The thigh of a robot's leg contains two hobby servos, one for each of its end joints. This part is the thigh's main member, on which both servos are mounted.

Datum: the thigh's middle; x along it, z across.
- Servos: shafts at x = ±24.5, parallel, passing through this part. Each case is 22.5 by 12 mm, with the shaft 6 mm from its outer end. The flanges lie on one face.
- Two upright spacers of sheet 4.6 to 5.4 mm thick, centred at x = ±5.2, press the inner flanges down. Their prongs pass through this part at 6.15 to 9 mm above and below the middle.
- One M3 screw at the datum clamps the thigh together and must centre the opposite plate.
- The foot turns 90° each way about one shaft, and its plate begins 15 mm from that axis. Nothing may touch it.
- Loads: 0.16 N m at either joint, 13 N across the thigh in a landing.
- 3,000 a year.

One flat plate can locate both servos to within 0.3 mm, so I cut two windows of 22.8 by 12.3 mm in 5 mm acrylic by laser. The joint spacing then comes from the laser and not from assembly.

The plate is 69 by 23 mm, which leaves 3.85 mm beyond each window. Its corners decide whether the foot can turn. Square ones would sweep 15.2 mm from the shaft and hit the foot's plate at 15 mm. With 3 mm radii they sweep 14 mm.

The slots for the spacers' prongs run into the windows' corners, and only 2.35 mm of plate is left above and below them. There, 0.16 N m over 20.6 mm puts 8 N in each neck, under 1 MPa. Each neck is free over its slot's whole length of 8.65 mm, so a 13 N landing, 6.5 N to each, bends them and adds about 6 MPa. Together that is a tenth of the 70 MPa or so at which cast acrylic breaks.

The middle hole is drilled to 3.1 mm and not cut, because its screw centres the opposite plate.

The model, in build123d:

```python
"""Thigh frame, drawn flat: y here is the brief's z, and the servos' flanges lie on the face z = 0."""

from build123d import *

T, SHEET_TOL = 5, 0.4  # cast acrylic, for every plate; it comes 4.6 to 5.4 thick
PLAY = 0.3  # between cut faces, and round a bought part
SLOT = T + SHEET_TOL + 0.1  # takes the thickest sheet
PIVOT_HOLE = 3.1  # drilled; an M3 screw runs in it, or is located by it
SERVO_L = 22.5
SERVO_W = 12
SERVO_END = 6  # shaft to the nearer end
SERVO_MID = SERVO_L / 2 - SERVO_END
FEMUR = 49
THIGH_H, THIGH_END, THIGH_CORNER = 23, 10, 3
SPACER_H = 18
SPACER_X = FEMUR / 2 - (SERVO_L - SERVO_END) - PLAY - T / 2  # from the thigh's middle


def four(x, y):
    return [(x, y), (-x, y), (-x, -y), (x, -y)]


def facing(x, y, angle):
    return Location((x, y, 0), angle)


def servo_window():
    """Takes the case of a 9 g servo whose shaft is at the origin."""
    with BuildSketch() as window:
        with Locations((SERVO_MID, 0)):
            Rectangle(SERVO_L + PLAY, SERVO_W + PLAY)
    return window.sketch


prong = (SPACER_H + PLAY - SERVO_W) / 2
with BuildPart() as frame:
    with BuildSketch():
        RectangleRounded(FEMUR + 2 * THIGH_END, THIGH_H, THIGH_CORNER)
        with Locations(facing(-FEMUR / 2, 0, 0), facing(FEMUR / 2, 0, 180)):
            add(servo_window(), mode=Mode.SUBTRACT)
        with Locations(*four(SPACER_X + prong / 2, (SERVO_W + prong) / 2)):  # for the spacers' prongs
            Rectangle(SLOT + prong, prong, mode=Mode.SUBTRACT)
    extrude(amount=T)
    Hole(PIVOT_HOLE / 2)

result = frame.part
```
